- Sits on a toy's shaft beside a beam and stops the shaft from sliding through.
- Shaft: a cross, 4.78 mm over the tips, with arms 1.86 mm thick.
- The beam's face has a 6.2 mm counterbore round the shaft, and the bush must bear on the face outside it.
- It fills one 8 mm lane between two beams without rubbing on both, and clears parts on axes 8 mm away.
- Axial push from a bevel gear on the same shaft: about 7 N in normal work and 21 N when the drive is blocked. Another piece also grips the shaft and shares it.
- Moved by thumb and finger, often; used at room humidity.
- 600,000 a year.

Grip is the whole task: firm against 7 N, and its share of 21 N when blocked, yet loose enough for a child's fingers. I choose nylon, injection moulded, because a thin nylon wall can spring round the shaft again and again.

The cross hole runs straight through, so it grips over the 7.8 mm length, except where the slot cuts two of the arms' seats. Nylon swells in room air, so the hole is moulded 0.7% small, at 4.69 mm over the tips, and the pieces are conditioned before use. Swollen, it presses on the shaft by about 0.06 mm.

A flange of 7.4 mm at each end bears on the beam outside the 6.2 mm counterbore and stays inside the 8 mm grid. Between the flanges the waist is 6 mm, which leaves about 0.65 mm of wall at the arms' tips and gives fingers an edge to pull. One end has four small notches, and a 1 mm slot crosses the waist.

The model, in CadQuery:

```python
"""Bush."""

import cadquery as cq

BEAM_WIDTH, BEAM_HEIGHT = 7.4, 7.8
CROSS_D, CROSS_ARM = 4.72, 1.85  # once swollen; the tips grip; cut to fit on trial shots
NYLON = 0.993  # nylon swells in room air: the cross hole is moulded smaller, and conditioned to size
PIN_SLOT = 1.0
WAIST_D = 6.0
FLANGE_LENGTH = 1.2
NOTCH = 1.6
NOTCH_DEPTH = 0.6


def mirrored(points):
    """A half section and its image below the middle plane, as one run."""
    return [*points, *[(r, -z) for r, z in reversed(points) if z]]


def cross(diameter=CROSS_D, arm=CROSS_ARM):
    return (
        cq.Sketch()
        .rect(2 * diameter, arm)
        .rect(arm, 2 * diameter)
        .circle(diameter / 2, mode="i")
        .clean()
    )


def bush_notches():
    return (
        cq.Workplane("XY", origin=(0, 0, BEAM_HEIGHT / 2))
        .polarArray(BEAM_WIDTH / 2 + NOTCH / 2 - NOTCH_DEPTH, 45, 360, 4)
        .circle(NOTCH / 2)
        .extrude(-FLANGE_LENGTH - 0.2)
    )


length = BEAM_HEIGHT

part = (
    cq.Workplane("XZ")
    .polyline(mirrored([(0, length / 2), (BEAM_WIDTH / 2 - 0.3, length / 2), (BEAM_WIDTH / 2, length / 2 - 0.3),
                        (BEAM_WIDTH / 2, length / 2 - FLANGE_LENGTH), (WAIST_D / 2, length / 2 - FLANGE_LENGTH - 0.1)]))
    .close()
    .revolve(360, (0, 0), (0, 1))
)
# the thin wall springs, so it grips over its whole length
part = part.cut(cq.Workplane("XY").placeSketch(cross(NYLON * CROSS_D, NYLON * CROSS_ARM)).extrude(length, both=True))
part = part.cut(bush_notches())
part = part.cut(cq.Workplane("XY").box(2 * BEAM_WIDTH, PIN_SLOT, length / 2))

result = part
```
